A wind-up walking toy of about 46 g gets all its energy from this spring. The main gear needs at least 9 N mm to keep the toy walking, and we want about five turns above that. Fully wound, the torque should be near 27 N mm.

Sizes count from the winding shaft's axis.

- Core: a sleeve of 2.1 mm radius, open on one side. At the gap it has a round nose of 0.6 mm radius, 1.5 mm from the axis, for the spring's inner end.
- Ring round it: 7.2 mm radius inside, with five notches 1.15 mm deep, their edges rounded to 0.4 mm. The outer end catches in one.
- Width between the floors: 5.4 mm.

The user winds by hand and will go on turning past the end. Then the outer end must slip to the next notch without damage, at no more than about 38 N mm. It runs greased, indoors. 50,000 a year.

Torque and turns settle the strip together. I take hard spring steel, 0.15 x 5 mm, which leaves 0.4 mm of the width free. Its bending stiffness is 206,000 x 5 x 0.15³ / 12 = 290 N mm². Wound solid at a strain of 0.7 %, it gives 290 x 2 x 0.007 / 0.15 = 27 N mm.

About 517 mm of strip loses 290 x 2π / 517 = 3.5 N mm a turn, so it falls from 27 to 9 in five turns. The strip fills 78 of the 149 mm² between core and ring. Close to half full gives the most turns for the room.

Both ends are plain hooks, with no hole or rivet to start a crack. They're bent to 0.7 mm radius, over four thicknesses inside, which hard strip bears. The inner one wraps 105 degrees round the core's nose. The outer one turns 120 degrees outward into a notch, and its round back lets it draw out and slip. The strip itself would fold only at about 45 N mm.

The part in OpenSCAD (millimetres):

```openscad
// Mainspring.

$fn = 180;

STRIP_T = 0.15;
STRIP_W = 5.0;
// the first half coil swings out from the core to OPEN_R
HALF_COILS = 33;
OPEN_R = 2.9;
COIL_GAP = 0.02;
// over 4 thicknesses inside, which the hard strip bears
CURL_R = 0.7;
INNER_CURL = 105.0;
OUTER_CURL = 120.0;
CORE_R = 2.1;
RING_R = 7.2;
EYE_R = CORE_R + COIL_GAP + STRIP_T / 2;
TAIL_R = RING_R - COIL_GAP - STRIP_T / 2;
NOSE_AT = [0, CURL_R - EYE_R];

// Where the spring crosses the X axis.
function coil_crossings() =
    let (step = (TAIL_R - OPEN_R) / (HALF_COILS - 1))
    concat([EYE_R], [for (k = [0 : HALF_COILS - 1]) OPEN_R + k * step]);

// The strip's middle line: the inner hook, a quarter turn that hugs the core,
// a spiral of half coils wound clockwise, and the outer hook.
// Each arc is [centre, radius, start angle, sweep].
function spring_path() =
    let (radii = coil_crossings())
    concat(
        [[NOSE_AT, CURL_R, 270 + INNER_CURL, -INNER_CURL]],
        [[[0, 0], EYE_R, 270, -90]],
        [for (k = [0 : HALF_COILS - 1])
            let (start = radii[k], end = radii[k + 1], side = k % 2 == 0 ? 1 : -1)
            [[side * (end - start) / 2, 0], (start + end) / 2, 180 * (k + 1), -180]],
        [[[TAIL_R + CURL_R, 0], CURL_R, 180, OUTER_CURL]]
    );

// Points along the path, shifted to its left by d; arcs share their end points.
function path_side(path, d) = [
    for (i = [0 : len(path) - 1])
        let (
            arc = path[i],
            r = arc[1] - sign(arc[3]) * d,
            n = ceil($fn * abs(arc[3]) / 360)
        )
        for (j = [(i == 0 ? 0 : 1) : n])
            let (a = arc[2] + arc[3] * j / n)
            arc[0] + r * [cos(a), sin(a)]
];

function reversed(points) = [for (i = [len(points) - 1 : -1 : 0]) points[i]];

module spring() {
    path = spring_path();
    linear_extrude(height = STRIP_W, center = true)
        polygon(concat(
            path_side(path, STRIP_T / 2),
            reversed(path_side(path, -STRIP_T / 2))
        ));
}

spring();
```
